Under a drone's rotor hangs a hollow arm that holds a valve and a spray head; it is split on the plane through their axes, and this is the outer half, closed last, 80,000 a year. The fixed 18 mm stem that it hangs on is bored 15 mm for a hose and a cable. Measured down from the stem's end, a nut's 27.2 mm flange, on a 22.4 mm spigot, lies 26.8 to 29.8 mm above, two detent holes for a 6 mm sprung plunger lie 7 mm above, and a slot 10 mm wide and 3.5 mm deep in the stem's end must stop the arm's swing at 45 degrees; the spray head, 50 mm across and 0.3 kg, starts 97 mm below on an axis 85 mm aside, with an M3 screw 11 mm below its top. Inside lies a valve 24 × 30.4 × 40 mm, its middle 28 mm aside and 48 mm below and its lower end tilted 32 degrees toward the head, from which an 8 mm hose leaves by the lower edge, amid pesticide and vibration.

So many seats in one shell call for moulding. PA6-GF30 is stiff enough for a head that hangs 85 mm off the axis, and the wall is about 2.8 mm.

The half is 18 mm deep round the valve, which it just encloses, and 28 mm deep round the spray head. At the top, a half-round neck has a groove for the nut's flange, so the flange carries the arm, and a bore 0.1 mm clear of the stem in radius lets it turn. A lug about 3.5 mm wide reaches into the stem's slot and meets its sides at either end of the 45 degrees. A thick pad holds the plunger by a press fit.

At the bottom, a half socket grips the spray head, with a hole for its M3 screw. Four stepped bosses take the heads of the screws that close the arm, two beside the stem and two lower down. The edge stops 0.3 mm short of the middle, so the screws clamp the head before the halves meet. But the two bosses beside the stem stand 0.6 mm above the edge, so that they meet the other half's bosses and keep the bore open. Level with the edge, they would leave a gap of 0.6 mm; their screws would then take up the bore's 0.1 mm and pinch the stem, and the arm couldn't swing freely.

CAD program (CadQuery, mm):

```python
"""Lance cover. hand 1 takes the screws' heads, hand -1 their threads.

z runs down, with the stem's end at z = 211; x runs from the stem's axis toward the spray head, and the arm is split at y = 0.
"""

import math
import cadquery as cq

PILOT = {2.9: 2.3, 3.5: 2.8}  # for thread-forming screws
DRAFT = 1
CLAMP_GAP = 0.3  # each half of a split clamp stops this far short of the middle
SPINDLE_BORE = 15
LANCE_STOW = 45
ATOMIZER_X = 85
LANCE_HALF = 18
LANCE_PLAN = [(-24, 196), (-24, 226), (18, 304), (60, 318), (106, 318), (106, 296), (22, 196)]
LANCE_SCREWS, LANCE_NECK, LANCE_NECK_D, LANCE_WALL = [(-17.5, 210), (17.5, 210), (28, 294), (84, 286)], (178, 202), 33, 2.8
NUT_SPIGOT, NUT_FLANGE, FLANGE_Z = 11.2, 13.6, (181.2, 184.2)  # radii; the nut's flange holds the lance against the stem's end
STEM_D = 18
STEM_END = 211
STEM_SLOT = (10, 3.5)
DETENT_Z = 204
PLUNGER = (6, 7)
VALVE_AT, VALVE_TURN, VALVE_SCREWS, HOSE_EXIT = (26, 256), 32, (-8, 16), (8.5, 283.5)
HEAD_TOP = 308
HEAD_SCREW_Z = 319


def sin(degrees):
    return math.sin(math.radians(degrees))


def cos(degrees):
    return math.cos(math.radians(degrees))


def tan(degrees):
    return math.tan(math.radians(degrees))


def half_turned(profile, x=0):
    """The half on +y of a profile of (radius, z) turned about the upright axis at x."""
    return cq.Workplane("XZ", origin=(x, 0, 0)).polyline(profile).close().revolve(180, (0, 0, 0), (0, 1, 0))


def turned(profile, x, z):
    """A profile of (radius, y) turned about the axis along y at (x, z)."""
    return cq.Workplane("XY", origin=(x, 0, z)).polyline(profile).close().revolve(360, (0, 0, 0), (0, 1, 0))


def core(x, z, d, y0, y1, draft=DRAFT):
    """The core of a moulded hole of diameter d at y0 that widens toward y1."""
    return turned([(0, y0), (d / 2, y0), (d / 2 + abs(y1 - y0) * tan(draft), y1), (0, y1)], x, z)


def rib(half_width, z0, z1, height, draft):
    """A block that runs from inside the outer wall toward the middle, narrowing by the draft."""
    return (
        cq.Workplane("XZ", origin=(0, LANCE_HALF - 1, (z0 + z1) / 2))
        .rect(2 * half_width, z1 - z0)
        .extrude(height, taper=draft)
    )


def head_radius(z):
    return 25 + (z - HEAD_TOP) * tan(DRAFT)


def lance_body(wall=0):
    """The half on +y."""
    return (
        cq.Workplane("XZ")
        .polyline(LANCE_PLAN)
        .close()
        .offset2D(-9)
        .offset2D(9 - wall)
        .extrude(wall - LANCE_HALF, taper=3)
        .faces(">Y")
        .edges()
        .fillet(6 - wall)
        .union(
            half_turned(
                [(0, 296 + wall), (20 - wall / 2, 296 + wall), (28 - wall, 304 + wall / 2), (28 - wall, 326 + wall), (0, 326 + wall)],
                ATOMIZER_X,
            )
        )
    )


hand = 1

(top, bottom), (z0, z1), shoulder = LANCE_NECK, FLANGE_Z, LANCE_PLAN[0][1]
r, neck, lip, groove = STEM_D / 2 + 0.1, LANCE_NECK_D / 2, NUT_SPIGOT + 0.2, NUT_FLANGE + 0.2
lug = STEM_D / 2 * sin(math.degrees(math.asin(STEM_SLOT[0] / STEM_D)) - LANCE_STOW / 2) + (LANCE_HALF - 1 - r) * tan(0.6)

half = (
    lance_body()
    .union(half_turned([(0, top + 0.1), (neck, top + 0.3), (neck, z1 + 1), (neck - 1, z1 + 1.7), (neck, z1 + 2.4), (neck, bottom), (0, bottom)]))
    .cut(lance_body(LANCE_WALL))
    .union(rib(16, STEM_END - 2, STEM_END + 1.7, LANCE_HALF - 1, 0.6))
    .union(rib(4.7, shoulder + 1, STEM_END - 1, 10, DRAFT).intersect(lance_body(1.5)))
    .cut(
        half_turned(
            [(0, top), (lip, top), (lip, z0), (groove, z0), (groove, z1 + 0.3), (r, z1 + 0.45), (r, z1 + 3), (groove, z1 + 3.15), (groove, shoulder), (r, shoulder + 0.15),
             (r, STEM_END), (SPINDLE_BORE / 2, STEM_END), (r, STEM_END + 3), (0, STEM_END + 3)]
        )
    )
    .union(rib(lug, STEM_END - STEM_SLOT[1] + 0.4, STEM_END + 1, LANCE_HALF - SPINDLE_BORE / 2 - 1.1, 0.6))
)

# detent plunger, spray head and hose
half = (
    half.cut(cq.Workplane("XZ", origin=(0, 0, DETENT_Z)).circle(PLUNGER[0] / 2 - 0.02).extrude(-(r + PLUNGER[1])))
    .cut(
        half_turned(
            [(0, HEAD_SCREW_Z - 2), (head_radius(HEAD_SCREW_Z - 2), HEAD_SCREW_Z - 2), (head_radius(330), 330), (0, 330)],
            ATOMIZER_X,
        )
    )
    .cut(
        cq.Workplane("XY")
        .cylinder(12, 8)
        .rotate((0, 0, 0), (0, 1, 0), 118)
        .translate((HOSE_EXIT[0], 0, HOSE_EXIT[1]))
    )
)

boss, skin = 5 if hand > 0 else 4, lance_body(1)
for x, z in LANCE_SCREWS:
    half = half.union(turned([(0, 0), (boss - 0.2, 0), (boss + 0.1, LANCE_HALF), (0, LANCE_HALF)], x, z).intersect(skin))
    if hand > 0:
        half = half.cut(turned([(0, -1), (1.6, -1), (1.7, 3), (3, 3), (3.3, LANCE_HALF + 1), (0, LANCE_HALF + 1)], x, z))
    else:
        half = half.cut(core(x, z, PILOT[2.9] - 0.3, LANCE_HALF - 2, -1, 0.6))
if hand < 0:
    for along in VALVE_SCREWS:
        x, z = VALVE_AT[0] + along * sin(VALVE_TURN), VALVE_AT[1] + along * cos(VALVE_TURN)
        half = half.cut(core(x, z, 3.4, LANCE_HALF - 3, LANCE_HALF))
half = half.cut(core(ATOMIZER_X, HEAD_SCREW_Z, 3.4, 24, 30))

half = half.cut(cq.Workplane("XZ", origin=(0, CLAMP_GAP, 0)).rect(1000, 1000).extrude(100))
if hand > 0:
    for x, z in LANCE_SCREWS[:2]:  # beside the stem the bosses meet the other half's, so that the screws don't pinch it
        half = half.union(turned([(1.6, -CLAMP_GAP), (4.6, -CLAMP_GAP), (4.7, 1), (1.6, 1)], x, z))
else:
    half = half.mirror("XZ")

result = half
```
